At a robot's elbow, twelve M16 screw heads on a 176 mm circle lie 1 mm below the flat floor of a round recess. Cover them against dirt and spray. The recess is 232 mm across; from its centre, x forward and y up, its floor has M5 threads, 11 mm deep, on a 214 mm circle at 90°, 210° and 330°. A swivelling holder for a 36 mm hose screws into an M8 thread, 12 mm deep, at x = 38, y = 18, with a 14 mm stud. The hose sweeps close over the cover and mustn't chafe. We build 1,500 robots a year, with one cover each.

The cover carries almost no load, but the hose holder clamps down on it and the hose moves across it. A flat disc of 5052 aluminium, laser cut and painted, is enough.

Its 231 mm diameter leaves 0.5 mm all round in the recess. It rests directly on the floor, as the screw heads below are already sunk.

Thickness follows from the fasteners. At 5 mm the countersinks for M5 screws, 2.9 mm deep, stay within the plate, so the heads are flush and the hose finds no edge. The holder's 14 mm stud still has 9 mm of thread below the plate.

A 9 mm hole lets the stud through to the iron, so the hose pulls on the casting and not on the cover. The laser cuts the disc; the screw holes are drilled and countersunk in a jig.

The model, in build123d:

```python
"""Head cover."""

import math
from build123d import *

CLEAR = {3: 3.4, 4: 4.5, 5: 5.5, 6: 6.6, 8: 9, 10: 11, 12: 13.5, 16: 17.5, 20: 22, 24: 26}


def polar(r, degrees):
    return r * math.cos(math.radians(degrees)), r * math.sin(math.radians(degrees))


def bolt_circle(place, bolts, z=0):
    """Places on a bolt circle, at the angles given; a plain count is spread evenly, half a step off the x axis."""
    _, circle, count = bolts
    angles = [(k + 0.5) * 360 / count for k in range(count)] if isinstance(count, int) else count
    return [place * Pos(*polar(circle / 2, a), z) for a in angles]


RECESS_R = 116
COVER_BOLTS, HEAD_CLAMP = (5, 214, (90, 210, 330)), (38, 18)
COVER_T = 5
SINK = 2.24  # head of an ISO 10642 screw, in diameters

with BuildPart() as cover:
    with BuildSketch():
        Circle(RECESS_R - 0.5)
        with Locations(HEAD_CLAMP):
            Circle(CLEAR[8] / 2, mode=Mode.SUBTRACT)
    extrude(amount=COVER_T)
    with Locations(bolt_circle(Pos(0, 0, COVER_T), COVER_BOLTS)):
        CounterSinkHole(CLEAR[5] / 2, 5 * SINK / 2, counter_sink_angle=90)

result = cover.part
```
